- Guides the stem of a spring pusher that sends a satellite off its launcher, and seats the spring's fixed end.
- Datum: underside of the aluminium foot that holds it, 4.2 mm thick with a 5 mm hole.
- Stem: 3 mm tempered steel, slides 20 mm along the hole's axis and passes right through.
- Spring round the guide: 5.5 mm inside, 8.7 mm outside, 153 N at most. Its seat is at height 5.4.
- A tube, 9 mm inside, covers the spring. Its open end comes down to height 4.6, its closed end to 54.5.
- At full stroke the stem's nut, 5.5 mm across flats, strikes the foot from below.
- Vacuum, no oil.
- 240 a year.

A steel stem has to slide without oil, so the guide is phosphor bronze, turned from bar in two chuckings.

The 3.1 mm bore is 24 mm long, eight times the stem's diameter. That keeps the pusher from tilting, and the stem fills the whole bore at both ends of its stroke.

The column is 5 mm across, so the spring passes over it with 0.25 mm a side and is kept from buckling at its lower end. A collar of 8.4 x 1.2 mm spreads the spring's force on the foot and still fits inside the tube with 0.3 mm a side.

The shank is 5.03 mm and is pressed into the foot up to the collar, so the spring pushes it home. It ends flush below and leaves the nut a flat stop.

CAD program (CadQuery, mm):

```python
"""Pusher guide."""

import cadquery as cq

LEAD, EDGE = 0.4, 0.3  # lead-in chamfer and broken edge
TIGHT = 0.03
FOOT_T = 4.2
GUIDE_D, GUIDE_COLLAR_D, GUIDE_COLLAR_T, GUIDE_TOP, GUIDE_BORE = 5, 8.4, 1.2, 24, 3.1

GUIDE_SHANK_R = (GUIDE_D + TIGHT) / 2
GUIDE_SHANK = [(GUIDE_SHANK_R - EDGE, 0), (GUIDE_SHANK_R, EDGE), (GUIDE_SHANK_R, FOOT_T), (GUIDE_COLLAR_D / 2, FOOT_T)]
GUIDE_COLUMN = [(GUIDE_D / 2 - LEAD, GUIDE_TOP), (GUIDE_D / 2, GUIDE_TOP - LEAD), (GUIDE_D / 2, FOOT_T + GUIDE_COLLAR_T), (GUIDE_COLLAR_D / 2, FOOT_T + GUIDE_COLLAR_T)]

guide = (
    cq.Workplane("XZ")
    .polyline([(GUIDE_BORE / 2, 0), *GUIDE_SHANK, *GUIDE_COLUMN[::-1], (GUIDE_BORE / 2, GUIDE_TOP)])
    .close()
    .revolve(360, (0, 0, 0), (0, 1, 0))
)

result = guide
```
